Across the front of a control cabinet, a rail is needed where an upper and a lower cover meet, in a bay 863.2 mm wide between two steel uprights. The upper cover, about 5 kg, lifts off by hand and stands on the rail at 490 mm above the floor, on a folded foot 24 mm deep; two round magnets, 13 mm across and 4.5 mm high, lie flush under that foot, 81.6 mm from each upright and 14.2 mm behind the cabinet's front, and keep it from sliding. The lower cover is 1.5 mm thick, lies flush with the cabinet's front and is held by an M4 x 8 screw 8 mm from each upright, at 477.3 mm above the floor; it is dry indoors, and we build 150 cabinets a year.

This rail is a shelf for one cover and a screw seat for the other. I use 25.4 mm square steel tube, sawn to 863.2 mm, welded between the uprights and powder coated with the frame.

Its front face stands 1.52 mm back, so that the lower cover ends flush. The top is deep enough for the upper cover's foot.

The wall is 5 mm for two reasons. It gives the M4 screws seven turns of thread without nuts, and it holds the full 4.5 mm height of each magnet. The magnets are glued into 13.1 mm holes through the top wall, flush with the surface, so the cover's foot lies flat on steel and magnets alike. These holes are plugged while the frame is coated, because 0.06 mm of powder on their walls would already leave less than 13 mm. The magnets go in afterwards, because the oven's heat would weaken them.

Load does not decide the section: 49 N spread over the span gives 49 x 0.863/8 = 5.3 N m, or about 2 MPa on a section modulus of 2,300 mm³.

The part in FreeCAD (millimetres):

```python
"""Cover rail.

The origin is the rail's lower front corner at the left upright,
464.6 above the floor and 1.52 behind the cabinet's front.
"""

import FreeCAD as App
import Part
from FreeCAD import Vector


def pair(middle, apart):
    return (middle - apart / 2, middle + apart / 2)


TAPPED_WALL = 5  # of the hollow sections that take screws
WIDTH = 1500
X0, X1 = pair(0, WIDTH)
POST, WALL = 50.8, 2.5  # posts 50.8 x 38.1
BAY_X0, BAY_X1 = X0 + POST, 164  # the wide bay
LENGTH = BAY_X1 - BAY_X0
SIDE = 25.4
COVER_SCREW_D = 4
COVER_SCREW_X = (8, LENGTH - 8)
POT_D = 13
POT_X = pair(LENGTH / 2, 700)
POT_SEAT = POT_D + 0.1


def box_tube(length, side, wall, corner):
    """A length of hollow section along x."""
    outside = Part.makeBox(length, side, side)
    outside = outside.makeFillet(corner, [e for e in outside.Edges if e.BoundBox.XLength > length / 2])
    inside = side - 2 * wall
    return outside.cut(Part.makeBox(length, inside, inside, Vector(0, wall, wall)))


rail = box_tube(LENGTH, SIDE, TAPPED_WALL, WALL)

# Tapped holes through the front wall
holes = [
    Part.makeCylinder(COVER_SCREW_D / 2, TAPPED_WALL, Vector(x, 0, SIDE / 2), Vector(0, 1, 0))
    for x in COVER_SCREW_X
]
# Seats of the pot magnets through the top wall
holes += [
    Part.makeCylinder(POT_SEAT / 2, TAPPED_WALL, Vector(x, SIDE / 2, SIDE - TAPPED_WALL))
    for x in POT_X
]

result = rail.cut(holes)
Part.show(result)
```
